- A patrol robot's front axle hangs on a welded rocker. This part links one end of the rocker's cross tube to its pivot.
- Datum: the pivot's axis, which runs across the robot.
- Pivot eye: a steel ring 36 outside and 34 long, to be welded in, its middle in line with the part's middle.
- Cross tube: 40 x 40 steel, centred 48 ahead of the pivot at the same height. Its end butts against the part's inner face.
- A frame tube's face stands 32 behind the pivot. Another frame tube runs fore and aft over the part, its underside 38 above the pivot. The frame's fork leaves 40.6 between its cheeks.
- Motion: 4° up, 5° down.
- Worst load: 8.1 kN along the robot at the eye, when one wheel meets a kerb.
- Outdoors; 200 a year.

Eye and tube lie at the same height, so the kerb load runs straight through a flat plate. I cut it by laser from 10 mm S355, which welds well to both neighbours.

The eye's hole is 36.3. Round it the plate has a radius of 28, which leaves 9.85 mm of steel on each side: 8100 / (2 x 9.85 x 10) = 41 MPa. That radius also stays 4 mm off the frame tube behind, at every angle, because it is centred on the pivot.

At the other end the outline follows the square tube 9 to 10 mm outside it, in front, above and below, so a fillet weld has a ledge to sit on. At 4° up the front corner's top stands 34.7 above the pivot, which leaves 3.3 mm under the frame tube above. Between tube and eye another 10 mm is free for the weld. The plate is not cut out for the tube, so its full section stays.

The part in FreeCAD (millimetres):

```python
"""Rocker cheek. x points ahead and y up; the origin lies 52 behind the pivot's axis and 162 below it, in the middle of the plate's thickness."""

import math
import FreeCAD as App
import Part
from FreeCAD import Vector

TUBE = 40
PIVOT = (52, 162)
ARM_T = 10
EYE_D = 36
ROCKER_Y = 100


def polar(r, degrees, x=0, y=0):
    return Vector(x + r * math.cos(math.radians(degrees)), y + r * math.sin(math.radians(degrees)), 0)


def wrap(circles):
    """The outline of a band drawn anticlockwise round circles (x, y, r)."""
    following = circles[1:] + circles[:1]
    outs = []
    for (x0, y0, r0), (x1, y1, r1) in zip(circles, following):
        outs.append(math.degrees(math.atan2(y1 - y0, x1 - x0) - math.acos((r0 - r1) / math.hypot(x1 - x0, y1 - y0))))
    edges = []
    for (x0, y0, r0), (x1, y1, r1), out, turned in zip(circles, following, outs, outs[1:] + outs[:1]):
        start = polar(r1, out, x1, y1)
        middle = polar(r1, out + (turned - out) % 360 / 2, x1, y1)
        end = polar(r1, turned, x1, y1)
        edges.append(Part.LineSegment(polar(r0, out, x0, y0), start).toShape())
        edges.append(Part.Arc(start, middle, end).toShape())
    return Part.Face(Part.Wire(edges))


def plate(outline, t):
    return outline.translated(Vector(0, 0, -t / 2)).extrude(Vector(0, 0, t))


def round_tube(y, z, *quarters):
    """Corners that leave 10 of plate round a square tube."""
    return [(y + a * TUBE / 2, z + b * TUBE / 2, ARM_T) for a, b in quarters]


def make_rocker_cheek():
    cheek = plate(wrap([(*PIVOT, 28), *round_tube(ROCKER_Y, PIVOT[1], (1, -1), (1, 1))]), ARM_T)
    eye = Part.makeCylinder((EYE_D + 0.3) / 2, 2 * ARM_T, Vector(*PIVOT, -ARM_T))
    return cheek.cut(eye)


result = make_rocker_cheek()
Part.show(result)
```
